- Closes one side of a gas cabinet and lets in the air that sweeps past its gas fittings.
- The frame's opening is 470.3 mm wide and 649.7 mm high. Datum: its lower edge. The panel should lie flush with the frame.
- At each corner a tab, 24 wide and 20 high, is tapped M4. Its hole lies 12 mm from both edges of the opening, and its face 1.2 mm behind the frame's outer face.
- A hose draws air out at the back, high up, through a spigot of 73 mm bore. A shelf 351 mm above the datum stops about 79 mm short of this side, so air can rise past it.
- There are 220 V parts inside: no finger may enter (IEC 61010-1).
- The panel comes off from outside, to reach the screws that hold the furnace on top.
- It carries only a hand's push. Indoor air; 200 a year.

Air has to enter freely while fingers stay out, which calls for many narrow slots: 21 of 290 × 6 mm. They give 364 cm² against 42 cm² in the spigot, so this panel does not throttle the extraction. A 12 mm test finger cannot pass 6 mm. The rows end level with the shelf, and the air rises through the gap beside it.

The panel is DC01 sheet, cut by laser, folded and powder coated. At 1.21 mm it fills the step in front of the tabs and lies flush. It measures 468.3 × 647.7 mm, which leaves 1 mm all round.

Four 12 mm folds stiffen the thin sheet. They stop 28 mm from each corner, because full-length folds would strike the tabs. The flat ears left there take the screws in 5 mm holes, with 0.5 mm of play each way for a welded frame.

CAD program (CadQuery, mm):

```python
"""Cabinet side panel.

The origin lies on the outer face in the middle of the opening, 324.8 mm above its lower edge; y points up and z outward.
Names that end in _Z are heights above the floor.
"""

import cadquery as cq

T12 = 1.21
T19 = 1.9
T48 = 4.76
CASTOR_H = 81
UNDER = CASTOR_H + T48  # underside of the cabinet's frame, above the floor
PANEL_GAP, PANEL_FOLD, PANEL_EAR, PANEL_SCREW_IN = 1, 12, 28, 12
SLOT_W, SLOT_PITCH = 6, 12.7
GAS_D = 610
GAS_H = 750
POST_D = 69.85
RAIL = 50.8
BEARER = 47.625
GAS_TOP_H = BEARER + T19
POST_H = GAS_H - GAS_TOP_H
SILL_Z = UNDER + RAIL
BAY_D = GAS_D - 2 * POST_D
SIDE_BAY = (BAY_D, POST_H - RAIL)
SIDE_Z = SILL_Z + SIDE_BAY[1] / 2
GAS_VENTS, GAS_VENT_L, GAS_VENT_Z = 21, 290, 232


def channel(w, length):
    """Bent sheet along Y: a flat top at z = 0 with both sides folded down."""
    base = cq.Workplane("XY", origin=(0, 0, -PANEL_FOLD))
    outer = (
        base.box(w, length, PANEL_FOLD, centered=(True, True, False))
        .edges("|Y and >Z")
        .fillet(2 * T12)
    )
    inner = (
        base.box(w - 2 * T12, length, PANEL_FOLD - T12, centered=(True, True, False))
        .edges("|Y and >Z")
        .fillet(T12)
    )
    return outer.cut(inner)


def cover_panel(opening):
    """A flush panel for a frame's opening: folded edges, and a flat ear with a screw hole at each corner."""
    w, h = (size - 2 * PANEL_GAP for size in opening)
    side_folds = channel(w, h - 2 * PANEL_EAR)
    end_folds = channel(h, w - 2 * PANEL_EAR).rotate((0, 0, 0), (0, 0, 1), 90)
    ear = PANEL_EAR - 1.5  # leaves a bend relief
    ears = (
        cq.Workplane("XY")
        .rect(w - ear, h - ear, forConstruction=True)
        .vertices()
        .rect(ear, ear)
        .extrude(-T12)
    )
    screws = (
        cq.Workplane("XY")
        .rect(
            opening[0] - 2 * PANEL_SCREW_IN,
            opening[1] - 2 * PANEL_SCREW_IN,
            forConstruction=True,
        )
        .vertices()
        .circle(5 / 2)
        .extrude(-T12)
    )
    return (
        cq.Workplane("XY")
        .rect(w - 4 * T12, h - 4 * T12)
        .extrude(-T12)
        .union(side_folds)
        .union(end_folds)
        .union(ears)
        .cut(screws)
    )


def vent_rows(count, y0, x=0):
    return [(x, y0 + k * SLOT_PITCH) for k in range(count)]


vents = (
    cq.Workplane("XY")
    .pushPoints(vent_rows(GAS_VENTS, GAS_VENT_Z - SIDE_Z))
    .slot2D(GAS_VENT_L, SLOT_W)
    .extrude(-T12)
)

result = cover_panel(SIDE_BAY).cut(vents)
```
